Hot cooling air leaves a generator set through a chamber at its front end, and this part is that chamber's outer wall on the control side, 1,010 mm long and 1,940 mm high. Measure from the rear lower corner of its outside face: M8 screws join it to the next wall and a bulkhead at the rear edge, 190, 710, 1,230 and 1,750 mm up, to base and floor at 110 mm along, to the floor alone at 490 and 910 mm along, where the wall overhangs the base, and to the roof at 120 and 890 mm along, all 27 mm behind the face. At the front corner the end panels begin 51 mm in from the face, flush with the corner; inside, the wall carries 50 mm of lining and a shelf at 1,380 mm up with about 500 N from the silencer. It stands in rain, and 150 are made a year.

All screws lie behind the face, so the wall is a tray: 2 mm DC01, laser cut, with its four edges folded inward. Rain then finds no screw holes in the outside face, and the folds stiffen a sheet of nearly 2 m².

Three flanges are 44 mm deep. With the 9 mm holes 27 mm behind the face, 17 mm remain from their centres to the flange's edge, enough for an M8 nut or head. The front flange is 50 mm deep, because it shows on the end of the set and must reach the end panels, which leaves a seam of 1 mm. From 5 mm behind the face it also runs the whole 1,940 mm, so only the small relief of its bend is seen at that corner.

Elsewhere the folds stop 5 mm short of the corners. The corners stay open, so the flanges can be folded without colliding. The sheet is powder coated after the shelf has been welded in.

The model, in OpenSCAD:

```openscad
// Far plenum panel.

$fn = 96;

LENGTH = 4320;
WALL_H = 1940;
CLEAR_M8 = 9;  // clearance hole for the thread
SHEET = 2;
RELIEF = 5;
FLANGE = 44;
BOLT_LINE = 27;
RETURN = 50;
REAR_W = 760;
DOOR_W = 900;
POST_W = 250;
NARROW_W = 500;
POST_X = REAR_W + DOOR_W + POST_W / 2;
NARROW_X = POST_X + POST_W / 2 + DOOR_W;
PLENUM_X = NARROW_X + NARROW_W;
PLENUM_W = LENGTH - PLENUM_X;
SEAM_BOLT_Z = [190, 710, 1230, 1750];
REAR_FLOOR_BOLT_X = [100];  // wall and floor
PLENUM_FLOOR_BOLT_X = [3800, 4220];
FLOOR_RAIL_BOLT_X = [350, 3420];  // floor, wall and rail
RAIL_BOLT_X = [660, 880, 1540, 2030, 2690, 2960, 3210];  // wall and rail
ROOF_BOLT_X = [120, 640, 880, 1540, 2030, 2690, 3060, 3430, 4200];
DECK_BOLT_X = concat(REAR_FLOOR_BOLT_X, FLOOR_RAIL_BOLT_X, RAIL_BOLT_X, PLENUM_FLOOR_BOLT_X);
eps = 1;

// Those of the values that fall on a piece, measured from its start.
function within(values, start, size) =
    [for (v = values) if (start < v && v < start + size) v - start];

module rounded(size, radius) {
    offset(r = radius) offset(delta = -radius) square(size);
}

// The section of a folded U: its web lies along x, its flanges rise to the two tips.
module channel(width, left, right, t = SHEET) {
    rise = 2 * max(left, right);
    difference() {
        rounded([width, rise], 2 * t);
        translate([t, t]) rounded([width - 2 * t, rise], t);
        translate([-eps, left]) square([width / 2 + eps, rise]);
        translate([width / 2, right]) square([width / 2 + eps, rise]);
    }
}

module wall_tray(width, height, rear = FLANGE, front = FLANGE) {
    translate([0, 0, RELIEF])
        linear_extrude(height - 2 * RELIEF)
            channel(width, rear, front);
    translate([width - RELIEF, 0, 0])
        rotate([0, -90, 0])
            linear_extrude(width - 2 * RELIEF)
                channel(height, FLANGE, FLANGE);
}

// A corner's return shows on the end wall, and runs the whole height.
module corner_ears(x) {
    translate([x, RELIEF, 0]) cube([SHEET, RETURN - RELIEF, WALL_H]);
}

module deck_holes(start, width) {
    for (x = within(DECK_BOLT_X, start, width))
        translate([x, BOLT_LINE, -eps])
            cylinder(d = CLEAR_M8, h = SHEET + 2 * eps);
}

module eave_holes(start, width, height = WALL_H) {
    for (x = within(ROOF_BOLT_X, start, width))
        translate([x, BOLT_LINE, height - SHEET - eps])
            cylinder(d = CLEAR_M8, h = SHEET + 2 * eps);
}

module seam_holes(x, heights) {
    for (z = heights)
        translate([x - eps, BOLT_LINE, z])
            rotate([0, 90, 0])
                cylinder(d = CLEAR_M8, h = SHEET + 2 * eps);
}

module near_plenum_panel() {
    difference() {
        union() {
            wall_tray(PLENUM_W, WALL_H, front = RETURN);
            corner_ears(PLENUM_W - SHEET);
        }
        deck_holes(PLENUM_X, PLENUM_W);
        eave_holes(PLENUM_X, PLENUM_W);
        seam_holes(0, SEAM_BOLT_Z);
    }
}

mirror([0, 1, 0]) near_plenum_panel();
```
